A round circuit board sits behind the motor of a robot joint and needs a support that keeps it at the right distance.

- Datum: the motor housing's flat back and the joint's axis. Angles count from the middle of a locking magnet, seen from the motor.
- The board is 62 mm across. Its near face must stand 8 mm from the housing, because a chip on it reads a spinning magnetic ring across 0.4 mm of air.
- The housing has M2.5 threads on a 44 mm circle at 60°, 180° and 300°. The board has holes to match.
- Parts up to 17.5 mm from the axis spin between housing and board.
- The magnet and its ears start 18 mm from the axis, are 24.5 mm wide and stand 7.5 mm high.
- Motor leads leave a 5 mm hole at radius 30 mm and 140°.
- Components hang 4 mm below the board near its rim.
- It carries the board with its plugs and cables.
- Yearly need: 640.

Three loose spacers would do the job, but they are awkward to hold during assembly. I join them with a flat ring, so that one piece goes on at once.

The ring is 2 mm thick and lies on the housing. That leaves 6 mm above it for the 4 mm components. Its 38 mm bore clears the spinning parts by 1.5 mm. The posts are 6.4 mm across and 8 mm high, with 2.9 mm holes for the M2.5 screws, which leaves walls of 1.75 mm.

A gap 25.5 mm wide opens the ring at the magnet. A round notch of 6 mm radius passes the motor leads and still leaves 5 mm of ring inside it.

PA12 insulates, and the load is tiny. Nylon powder printing makes the open ring and posts without supports or a mould, and many fit in one build.

Printing holds the posts' height only to about 0.3 mm, though, which could leave the chip just 0.1 mm of air over the spinning ring. So the posts are printed 0.5 mm longer at the board's end, and milled to 8 ± 0.1 mm with the ring lying flat on the fixture. Even a short post then has 0.2 mm to mill off, and the posts take at most 0.1 mm of the chip's air. The model shows the carrier as milled; for the printing file, POST_STOCK is set to 0.5.

The model, in build123d:

```python
"""Board carrier. Holds the board on three posts, with room for the parts under it. Its ring is open at the solenoid, and notched for a large motor's leads.
The carrier's z = 0 is the board's near face, and the motor housing's back is at z = 8; x points to the middle of the solenoid."""

import math
from dataclasses import dataclass
from build123d import *

ARM_R = 54
ROLLER_W, ROLLER_RING = 8, 8  # crossed roller bearing: width, and height of both rings
TUBE_NOSE = 8
INNER_RETAINER_T = 4
FLANGE_RISE = 4
SENSOR_HUB_T = 5
CUP_SEAT = 2
SENSOR_SEAT = 2.5
CUP_LENGTH = 26
REGISTER = 2
PLATE_BOSS = 7
MOTOR_BACK_T = 6
BOARD_D = 62
BOARD_T = 1.6
BOARD_PCD = 44
CARRIER_H = 8
CARRIER_BORE = 38
CARRIER_RING = 2
CARRIER_POST = 6.4
POST_STOCK = 0  # 0.5 in the printing file: stock at the posts' board end, milled off to CARRIER_H within 0.1
BOARD_SCREWS = (60, 180, 300)
SCALE_T = 1.5
SCALE_HUB = (20, 4)
READER_H = 0.9
READER_GAP = 0.4
SCALE_RISE = READER_H + READER_GAP
TUBE_PROUD = SCALE_RISE + SCALE_T + SCALE_HUB[1]  # over the board
SOLENOID_EAR = (20.5, 9.5)
SOLENOID_EAR_D = 5.5
LEAD_HOLE = 5
LEAD_ANGLE = 140


@dataclass(frozen=True)
class Cartridge:
    """One size of joint. z = 0 is the seam between two links, and the output faces +z."""
    frame: str  # names the pieces that meet the links
    size: int  # of the gear; names the other pieces
    link_r: float
    spigot: float
    depth: float  # of the spigot in each link, from the seam
    radial: float  # thread of the screws through the links
    radial_z: float
    angles: tuple
    windows: tuple  # of the torque sensor: count, diameter, radius
    face: float  # front of the output bearing
    roller_bore: float
    counts: tuple  # screws in the retainer, through the gear and through the hub
    pitch_d: float
    gear_od: float
    gear_w: float
    gear_pcd: float
    gear_screw: tuple
    boss: float
    hub_pcd: float
    hub_screw: float
    stator: tuple  # diameter, stack, end winding, bore
    rotor_bore: float
    ratio: int
    rating: tuple  # rated and peak N m, degrees a second

    roller_od = property(lambda c: c.roller_bore + 2 * ROLLER_RING)
    register = property(lambda c: c.roller_od - 6)
    cup_top = property(lambda c: c.face - ROLLER_W - INNER_RETAINER_T + CUP_SEAT)
    gear_top = property(lambda c: c.cup_top - CUP_LENGTH)
    plate_top = property(lambda c: c.gear_top - c.gear_w - REGISTER)
    rotor_top = property(lambda c: c.plate_top - PLATE_BOSS - c.stator[2] / 2)
    rotor_end = property(lambda c: c.rotor_top - c.stator[1] - 4)
    back = property(lambda c: c.rotor_end - 4 - MOTOR_BACK_T)
    sensor_z = property(lambda c: c.face + FLANGE_RISE)
    hub_top = property(lambda c: c.sensor_z + SENSOR_SEAT + SENSOR_HUB_T)
    retainer_pilot = property(lambda c: c.roller_bore - 8)
    shim = property(lambda c: (c.retainer_pilot, c.roller_bore + 5))
    shaft_end = property(lambda c: c.back - CARRIER_H + SCALE_RISE + SCALE_T)
    tube_end = property(lambda c: c.back - CARRIER_H - BOARD_T - TUBE_PROUD)
    tube_top = property(lambda c: c.hub_top + TUBE_NOSE)
    pin = property(lambda c: c.gear_screw[0])
    winding_r = property(lambda c: c.stator[0] / 2 - 5)


LARGE = Cartridge(frame="large", size=25, link_r=ARM_R, spigot=98, depth=26, radial=5, radial_z=20, angles=(45, 135, 225, 315), windows=(8, 21, 32), face=10,
                  roller_bore=60, counts=(12, 8, 8), pitch_d=63.5, gear_od=92, gear_w=10, gear_pcd=84, gear_screw=(4, 30), boss=40, hub_pcd=30, hub_screw=6,
                  stator=(70, 18, 5, 51), rotor_bore=40, ratio=100, rating=(87, 110, 150))  # the board limits the motor to 10.5 A
CLEAR = {2.5: 2.9, 3: 3.4, 4: 4.5, 5: 5.5, 6: 6.6, 8: 9, 12: 13}


def polar(r, angle, z=0):
    return Vector(r * math.cos(math.radians(angle)), r * math.sin(math.radians(angle)), z)


def outline(points, plane=Plane.XY):
    return Face(Wire.make_polygon([plane.from_local_coords(tuple(p)) for p in points]))


def ring_section(bore, od, z0, z1):
    return outline([(bore / 2, z0), (od / 2, z0), (od / 2, z1), (bore / 2, z1)], Plane.XZ)


def board_points(z):
    return [polar(BOARD_PCD / 2, a, z) for a in BOARD_SCREWS]


with BuildPart() as carrier:
    revolve(ring_section(CARRIER_BORE, BOARD_D, CARRIER_H - CARRIER_RING, CARRIER_H))
    with BuildSketch(Plane.XY.offset(-POST_STOCK)):
        with Locations(*board_points(0)):
            Circle(CARRIER_POST / 2)
    extrude(amount=CARRIER_H + POST_STOCK)
    with BuildSketch():
        Rectangle(BOARD_D, 2 * SOLENOID_EAR[1] + SOLENOID_EAR_D + 1, align=(Align.MIN, Align.CENTER))
        with Locations(polar(LARGE.winding_r, LEAD_ANGLE)):
            Circle(LEAD_HOLE + 1)
    extrude(amount=CARRIER_H, mode=Mode.SUBTRACT)
    with Locations(*board_points(0)):
        Hole(CLEAR[2.5] / 2)

result = carrier.part
```
